The bottom of a cordless jug kettle has to shut in its mains connector, carry a lamp board, drain stray water and pass 45 N from the connector to the handle. With heights from the table and angles from the handle, the base's deck is at 15 mm; the connector, 43 mm across, has three bosses on a 31 mm radius at 60, 180 and 300 degrees, and the handle's lug, 17.2 mm wide and with its underside at 26.5 mm, has two, 66.5 mm out and 5.3 mm either side, all ending at 21 mm and taking 2.9 mm screws. A tunnel for the leads, 13.4 mm wide at its mouth and open below, runs in through the back of the lug. The board (radii 64 to 73.2 mm, open for 21.6 mm at the lug) lies at 29.5 mm, a light ring of 75.5 mm radius stands at 42.5 mm, and a band 0.5 mm thick wraps the outside below it; 200,000 a year.

I mould a dish in flame-retardant polypropylene, parted just above its lower lip. The floor is 2 mm thick and the wall, 24.5 mm high, stiffens it between connector and lug. The wall also carries the light ring, and the 76 mm lip lies flush with the band.

The screw seats rise to 21 mm to meet the bosses, with wells below for the heads. Six arcs, 1 mm high on a 58 mm radius, are all that touches the deck. Six 3 mm drains lie outside them, and a 2.5 mm kerb round the central opening keeps water from the connector.

Seven ribs, 1.2 mm thick, hold the board at its height, and two cheeks key it beside the lug. The lug enters through a notch open at the rim, which the mould forms without a slide. A sill in the notch keeps water from running in. Two slots take the band's ends.

CAD program (FreeCAD, mm):

```python
"""Housing."""

import FreeCAD as App
import Part
from FreeCAD import Vector
from math import cos, radians, sin, tan

WALL, RIB, DRAFT = 2, 1.4, 1
ST29 = (2.1, 3.3, 6.2, 6.5)
THIRDS = (60, 180, 300)
GATE_WELL = 0.7  # room for a gate's vestige, which stands up to 0.5 proud
BAND_T = 0.5
HOOK_FLAT = 1
HOOK_R = 0.6
HOOK_LEG = 1.5
FOOT_BAND_GAP = 11
BASE_R = 76
SEAT_R = BASE_R - BAND_T
DECK_Z = 15
KERB_H = 2.5
COUPLER_R = 21.5
HOUSING_Z = 16
FOOT_BAND_H = 24.5
FOOT_BAND_Z = HOUSING_Z + WALL
GLOW_Z = FOOT_BAND_Z + FOOT_BAND_H
COUPLER_SCREW_R, HOUSING_SEAT_Z, LUG_X, LUG_Y = 31, 19, 66.5, 5.3
STAND_R, STAND_ARC, DRAIN_COUNT, DRAIN_R, DRAIN_D = 58, 36, 6, 61.5, 3
BOARD_Z = 29.5
BOARD_IN = 64
BOARD_GAP = 10.8
BLOCK_COUNT = 8
SPINE_Z = 25.5
LUG_Z = 26.5
LUG_TOP = 35.5
LUG_HALF = 8.6
TAIL_W = 12.8
SILL_Z = 28


def polar(r, angle, z=0):
    return Vector(r * cos(radians(angle)), r * sin(radians(angle)), z)


def turn(part, angle):
    """The part turned about the z axis."""
    return part.rotated(Vector(0, 0, 0), Vector(0, 0, 1), angle)


def lathe(profile, angle=360):
    """A profile of (radius, z) points revolved about the z axis."""
    points = [Vector(r, 0, z) for r, z in profile]
    face = Part.Face(Part.makePolygon(points + points[:1]))
    return face.revolve(Vector(0, 0, 0), Vector(0, 0, 1), angle)


def circles(part, r, z):
    """The part's circular edges of radius r at height z."""
    return [
        e for e in part.Edges
        if isinstance(e.Curve, Part.Circle) and abs(e.Curve.Radius - r) < 0.01 and abs(e.Curve.Center.z - z) < 0.01
    ]


def pin(d, tip, root, draft=0.6):
    """A drafted boss or core pin along z, d across at its tip."""
    length = abs(root - tip)
    return Part.makeCone(d / 2, d / 2 + length * tan(radians(draft)), length, Vector(0, 0, tip), Vector(0, 0, root - tip))


def rib(length, thick, tip, root, draft=0.6):
    """A drafted rib or slot that stands along z, length by thick at its tip."""
    grow = 2 * abs(root - tip) * tan(radians(draft))
    wires = []
    for x, y, z in ((length, thick, tip), (length + grow, thick + grow, root)):
        wires.append(Part.makePlane(x, y, Vector(-x / 2, -y / 2, z)).OuterWire)
    return Part.makeLoft(wires, True, True)


def lug_pad(d, tip, root):
    """A drafted pad or pocket round both of the lug's screws, d across at its tip."""
    wires = []
    for r, z in ((d / 2, tip), (d / 2 + abs(root - tip) * tan(radians(DRAFT)), root)):
        a, b = Vector(LUG_X + r, LUG_Y, z), Vector(LUG_X - r, LUG_Y, z)
        c, e = Vector(LUG_X - r, -LUG_Y, z), Vector(LUG_X + r, -LUG_Y, z)
        wires.append(Part.Wire([
            Part.Arc(a, Vector(LUG_X, LUG_Y + r, z), b).toShape(),
            Part.LineSegment(b, c).toShape(),
            Part.Arc(c, Vector(LUG_X, -LUG_Y - r, z), e).toShape(),
            Part.LineSegment(e, a).toShape(),
        ]))
    return Part.makeLoft(wires, True, True)


COUPLER_SCREWS = [polar(COUPLER_SCREW_R, a) for a in THIRDS]
LUG_SCREWS = [Vector(LUG_X, side * LUG_Y, 0) for side in (1, -1)]

floor, inner, hole, pad_d = HOUSING_Z + WALL, SEAT_R - WALL - 0.2, COUPLER_R + 0.3, ST29[3] + 2 * WALL - 0.5
kerb = [(hole + RIB + 0.1, floor), (hole + RIB - 0.1, floor + KERB_H), (hole + 0.1, floor + KERB_H), (hole, floor)]  # keeps water from the coupler
body = lathe(
    [(hole, HOUSING_Z), (BASE_R, HOUSING_Z), (BASE_R, floor), (SEAT_R, floor), (SEAT_R - 0.35, GLOW_Z), (inner + 0.35, GLOW_Z),
     (inner, floor)] + kerb
)
body = body.makeFillet(1.2, circles(body, BASE_R, HOUSING_Z))
body = body.makeFillet(1, circles(body, inner, floor))

# arcs that the jug stands on; the drains lie outside them
arc = lathe(
    [(STAND_R - 0.8, HOUSING_Z), (STAND_R - 0.5, DECK_Z), (STAND_R + 0.5, DECK_Z), (STAND_R + 0.8, HOUSING_Z)],
    STAND_ARC,
)
for k in range(DRAIN_COUNT):
    body = body.fuse(turn(arc, k * 360 / DRAIN_COUNT - STAND_ARC / 2))
for k in range(DRAIN_COUNT):
    body = body.cut(Part.makeCylinder(DRAIN_D / 2, GLOW_Z, polar(DRAIN_R, (k + 0.5) * 360 / DRAIN_COUNT)))

# ribs under the lamp board
board_rib = rib(inner + 1 - BOARD_IN, RIB - 0.2, BOARD_Z, floor).translated(Vector((BOARD_IN + inner + 1) / 2, 0, 0))
for k in range(1, BLOCK_COUNT):  # the eighth falls behind the handle
    body = body.fuse(turn(board_rib, k * 360 / BLOCK_COUNT))

for side in (1, -1):  # cheeks that key the board and the light ring
    body = body.fuse(rib(3.6, RIB - 0.2, LUG_TOP, floor).translated(Vector(inner - 1.8, side * (BOARD_GAP - 1), 0)))

for screw in COUPLER_SCREWS:
    body = body.fuse(pin(pad_d, HOUSING_SEAT_Z + WALL, floor).translated(screw))
    body = body.cut(pin(ST29[3], HOUSING_SEAT_Z, HOUSING_Z).translated(screw))
body = body.fuse(lug_pad(pad_d, HOUSING_SEAT_Z + WALL, floor))
body = body.cut(lug_pad(ST29[3], HOUSING_SEAT_Z, HOUSING_Z))
for screw in COUPLER_SCREWS + LUG_SCREWS:
    body = body.cut(Part.makeCylinder(ST29[1] / 2, GLOW_Z, screw))

# the tips of the folded ends of the foot band
for side in (1, -1):
    slot = rib(6, 1.6, floor, GLOW_Z).translated(Vector(SEAT_R - HOOK_R - HOOK_LEG, -side * (HOOK_FLAT + HOOK_R + BAND_T / 2), 0))
    body = body.cut(turn(slot, side * FOOT_BAND_GAP))

# way in for the handle's lug, with a sill that stands in its tunnel
way_in = rib(4.6, 2 * LUG_HALF + 0.9, LUG_Z - 0.3, GLOW_Z).cut(rib(6, TAIL_W, SILL_Z, SPINE_Z))
body = body.cut(way_in.translated(Vector(SEAT_R - 1, 0, 0)))

# groove that clears the lug's gate scar
body = body.cut(
    Part.makeBox(3.2, 2.6, 2 * GATE_WELL, Vector(LUG_X - 1.6, LUG_Y + 2 - 1.3, HOUSING_SEAT_Z + WALL - GATE_WELL))
)

result = body.removeSplitter()
Part.show(result)
```
